A toothed belt turns the last axis of a robot's wrist through this pulley. Datum: the bearing face that it seats on, z outward; mm.

- Shaft: 12 diameter, ends at z 21, with a 4 × 4 × 12 key and an M5 thread in its end.
- Bearing behind: 12 × 28 × 8. Only its inner ring turns with the pulley.
- Belt: HTD 5M, 9 wide, running at z 12 to 21. The ratio is 1:1 with a 24-tooth motor pulley, 295 away.
- A loose steel disc, 43 across and 2 thick, is clamped on the outer end by the shaft's screw.
- Torque up to 2.9 N m, speed up to 5,000 rpm, with frequent reversals.
- 300 a year.

The 1:1 ratio settles 24 teeth, and so an outside diameter of 37.06 mm. The peak belt pull is 2.9 N m / 19.1 mm = 150 N. Turned 7075 aluminium bears that and adds little inertia to a shaft that keeps reversing.

The toothed part is 11 mm wide, which gives the 9 mm belt 1 mm on each side. A 43 mm rim, turned in one with the pulley, guides the belt on the inside; the clamped disc does so on the outside. With the disc off, the grooves are open at that end for cutting and the belt slips on.

An 18 mm hub, 9 mm long, bears on the bearing's inner ring and clears the outer one. The pulley is 22 mm long, 1 mm longer than the shaft's end, so the screw clamps it against the ring. The keyway is broached right through.

The part in FreeCAD (millimetres):

```python
"""Shaft pulley."""

import math
import FreeCAD as App
import Part
from FreeCAD import Vector

KEY = {10: (3, 1.2), 12: (4, 1.5), 14: (5, 2), 22: (6, 2.5), 35: (10, 3)}  # DIN 6885 by shaft: width, height over the shaft
LEAD_IN = 0.5
SHAFT_BEARING = (12, 28, 8)
BELT_PITCH = 5
BELT_LINE = 0.57
SMALL_TEETH = 24
GROOVE_DEPTH, GROOVE_R, GROOVE_FLARE, GROOVE_TIP_R = 2.2, 1.6, 6, 0.5  # HTD 5M groove; flare: degrees a side
PULLEY_Y, PULLEY_RIM, JOURNAL_Y = (75, 77, 88), 6, (34, 66)


def polar(r, degrees, about=Vector(0, 0, 0)):
    return about + Vector(r * math.cos(math.radians(degrees)), r * math.sin(math.radians(degrees)), 0)


def pulley_d(teeth):
    return round(teeth * BELT_PITCH / math.pi - 2 * BELT_LINE, 2)


def contour(start, steps, inside=False):
    """(radius, z) along one side of a turned piece, each proud corner chamfered."""
    way, points = (1 if inside else -1), []
    for k, (d, end) in enumerate(steps):
        r, begin = d / 2, steps[k - 1][1] if k else start
        proud = [not 0 <= j < len(steps) or way * (steps[j][0] - d) > 3 * LEAD_IN for j in (k - 1, k + 1)]
        points += [(r + way * LEAD_IN, begin), (r, begin + LEAD_IN)] if proud[0] else [(r, begin)]
        points += [(r, end - LEAD_IN), (r + way * LEAD_IN, end)] if proud[1] else [(r, end)]
    return points


def turn(outside, inside):
    corners = contour(0, outside) + contour(0, inside, True)[::-1]
    points = [Vector(r, 0, z) for r, z in corners]
    section = Part.Face(Part.makePolygon(points + points[:1]))
    return section.revolve(Vector(0, 0, 0), Vector(0, 0, 1), 360)


def keyway_reach(shaft):
    return shaft / 2 + KEY[shaft][1] + 0.3


def keyway(shaft, start, end):
    width = KEY[shaft][0]
    return Part.makeBox(keyway_reach(shaft), width, end - start, Vector(0, -width / 2, start))


def groove_centre(teeth):
    return pulley_d(teeth) / 2 - GROOVE_DEPTH + GROOVE_R


def groove_flank(teeth):
    """One side of the groove on +x: the ends of its straight flank, the middle of the tip's radius, and where that meets the rim."""
    rim, way = pulley_d(teeth) / 2, polar(1, GROOVE_FLARE)
    foot = polar(GROOVE_R, 90 + GROOVE_FLARE, Vector(groove_centre(teeth), 0, 0))
    beside = polar(GROOVE_TIP_R, 90 + GROOVE_FLARE, foot)
    length = math.sqrt(beside.dot(way) ** 2 + (rim - GROOVE_TIP_R) ** 2 - beside.Length ** 2) - beside.dot(way)
    centre = beside + way * length
    angle = math.degrees(math.atan2(centre.y, centre.x))
    middle = polar(GROOVE_TIP_R, (GROOVE_FLARE - 90 + angle) / 2, centre)
    return foot, polar(length, GROOVE_FLARE, foot), middle, polar(rim, angle)


def across(point):
    return Vector(point.x, -point.y, point.z)


teeth = SMALL_TEETH
bore = SHAFT_BEARING[0]
rim, start, end = (y - JOURNAL_Y[1] for y in PULLEY_Y)
outside = ((18, rim), (round(pulley_d(teeth)) + PULLEY_RIM, start), (pulley_d(teeth), end))

foot, neck, middle, tip = groove_flank(teeth)
corner = tip + Vector(1, 0, 0)
groove = Part.Face(Part.Wire([curve.toShape() for curve in (
    Part.LineSegment(foot, neck),
    Part.Arc(neck, middle, tip),
    Part.LineSegment(tip, corner),
    Part.LineSegment(corner, across(corner)),
    Part.LineSegment(across(corner), across(tip)),
    Part.Arc(across(tip), across(middle), across(neck)),
    Part.LineSegment(across(neck), across(foot)),
    Part.Arc(across(foot), Vector(groove_centre(teeth) - GROOVE_R, 0, 0), foot),
)]))
groove.translate(Vector(0, 0, start))
cutter = groove.extrude(Vector(0, 0, end - start))
grooves = [cutter.rotated(Vector(0, 0, 0), Vector(0, 0, 1), k * 360 / teeth) for k in range(teeth)]

wheel = turn(outside, ((bore, end),))
wheel = wheel.cut(grooves)
wheel = wheel.cut(keyway(bore, 0, end))

result = wheel.removeSplitter()
Part.show(result)
```
